Service staff reach a freeze dryer's electrics by taking off its right side, which is your part. x is from the cabinet's centre, y back from its front, z up from the bench.

It bears at x 320.5 on three neighbours: the base, with M4 threads at y 24, 322, 620 (z 26); the front panel's flange, with a 3.2 mm hole at y 13, z 660; and a strip with 3.2 mm holes at y 60, 320, 600 (z 668), which may sit 0.5 mm off. The cover's edge is above, at z 679. The back panel comes against y 638.5 and needs a hold at x 308.5, z 150 and 600. The base's top, z 44, also reaches y 638.5.

A condenser with a foam seal, 10 mm wide round its edge, presses on the inside, y 58 to 328, z 47 to 262, and draws all its air through the panel. Keep fingers out: there is mains inside. The panel is earthed by a lead, which plugs onto a 6.3 mm tab spot-welded to its inside at y 612, z 647. We build 300 a year.

This is a flat side with one fold. Its 24 mm rear flange gives the back panel two 3.2 mm pilot holes and stiffens the free edge. The flange starts at z = 46, so it passes 2 mm above the base.

Mild steel of 1.5 mm is punched, folded and powder coated. The earth tab is welded on before coating and its blade is masked, since screws through paint are no sure earth. The model still lacks this tab. One punch makes all 240 vents, slots of 25 x 6 mm in 15 columns and 16 rows. Eight columns lie over the condenser, and the rest continue behind it. A slot 6 mm high admits air but no finger. Round the condenser the foam needs flat sheet to seal against, so that the fan draws room air only. This sets the place of the vents, the first of which is centred at y 83, z 58.5. The 7 mm web between the eighth and ninth columns then runs down the middle of the foam's rear side, and the 16 rows are centred on the condenser's height. No vent laps an edge of the foam by more than 1.5 mm, which leaves it at least 7 mm of flat sheet all round. With the pattern 7 mm further back and 5.5 mm lower, the lowest row would lie wholly under the foam, and the eighth column would run under it to within 1.5 mm of its outer edge.

The screw holes differ on purpose. Those into the base and front panel are 4.5 mm and locate the panel. Those into the strip are 5.5 mm for 4.2 mm screws, 0.65 mm of play each way, because the strip may be 0.5 mm off. The top edge is at z = 678.5, which leaves a 0.5 mm seam.

CAD program (FreeCAD, mm):

```python
"""Right panel."""

import math

import FreeCAD as App
import Part
from FreeCAD import Vector

WIDTH = 644
DEPTH = 640
SKIRT = 18.5
SHEET = 1.5
SIDE, LINING, REAR = WIDTH / 2, WIDTH / 2 - SHEET, DEPTH - SHEET
DECK = 44
LIP = 24
RETURN_Z = 679
VENT, VENT_PITCH, VENT_COUNT, VENT_Y, VENT_Z = (25, 6), (32, 12.8), (15, 16), 83, 58.5  # leaves the condenser's foam flat sheet all round
SKIRT_SCREWS = [(y, 26) for y in (24, 322, 620)]
RIGHT_SCREW = (13, 660)
BACK_SCREWS = [(x, z) for x in (-308.5, 308.5) for z in (150, 600)]
SEAM_SCREWS = [(y, 668) for y in (60, 320, 600)]
PILOT = 3.2
CLEAR4 = 4.5
CLEAR5 = 5.5
LEFT = Vector(-1, 0, 0)
FORE = Vector(0, -1, 0)


def block(xs, ys, zs):
    return Part.makeBox(xs[1] - xs[0], ys[1] - ys[0], zs[1] - zs[0], Vector(xs[0], ys[0], zs[0]))


def holes(points, axis, d, depth):
    return [Part.makeCylinder(d / 2, depth, Vector(*point), axis) for point in points]


def folded(z, corners, t, length, radius=None):
    """A strip with one square bend: corners and radius are those of its outer face, which runs anticlockwise."""
    radius = radius or 2 * t
    start, corner, end = [Vector(x, y, z) for x, y in corners]
    u = (corner - start).normalize()
    v = (end - corner).normalize()
    centre = corner + (v - u) * radius
    middle = (u - v) * math.sqrt(0.5)
    inner = radius - t

    edges = [
        Part.LineSegment(start, centre - v * radius),
        Part.Arc(centre - v * radius, centre + middle * radius, centre + u * radius),
        Part.LineSegment(centre + u * radius, end),
        Part.LineSegment(end, end - u * t),
        Part.LineSegment(end - u * t, centre + u * inner),
        Part.Arc(centre + u * inner, centre + middle * inner, centre - v * inner),
        Part.LineSegment(centre - v * inner, start + v * t),
        Part.LineSegment(start + v * t, start),
    ]
    profile = Part.Face(Part.Wire([edge.toShape() for edge in edges]))
    return profile.extrude(Vector(0, 0, length))


def slot(y, z):
    r = VENT[1] / 2
    half = VENT[0] / 2 - r
    a = Vector(LINING, y - half, z - r)
    b = Vector(LINING, y + half, z - r)
    c = Vector(LINING, y + half, z + r)
    d = Vector(LINING, y - half, z + r)
    edges = [
        Part.LineSegment(a, b),
        Part.Arc(b, Vector(LINING, y + half + r, z), c),
        Part.LineSegment(c, d),
        Part.Arc(d, Vector(LINING, y - half - r, z), a),
    ]
    profile = Part.Face(Part.Wire([edge.toShape() for edge in edges]))
    return profile.extrude(Vector(SHEET, 0, 0))


VENTS = [(VENT_Y + i * VENT_PITCH[0], VENT_Z + k * VENT_PITCH[1]) for i in range(VENT_COUNT[0]) for k in range(VENT_COUNT[1])]

panel = block((LINING, SIDE), (0, REAR - 2 * SHEET), (SKIRT, RETURN_Z - 0.5))
panel = panel.fuse(folded(DECK + 2, [(SIDE, 0), (SIDE, REAR), (SIDE - LIP, REAR)], SHEET, RETURN_Z - DECK - 2.5))
panel = panel.removeSplitter()

cuts = [slot(y, z) for y, z in VENTS]
cuts += holes([(SIDE, *p) for p in (*SKIRT_SCREWS, RIGHT_SCREW)], LEFT, CLEAR4, SHEET)
cuts += holes([(SIDE, *p) for p in SEAM_SCREWS], LEFT, CLEAR5, SHEET)
cuts += holes([(x, REAR, z) for x, z in BACK_SCREWS if x > 0], FORE, PILOT, SHEET)

result = panel.cut(cuts)
Part.show(result)
```
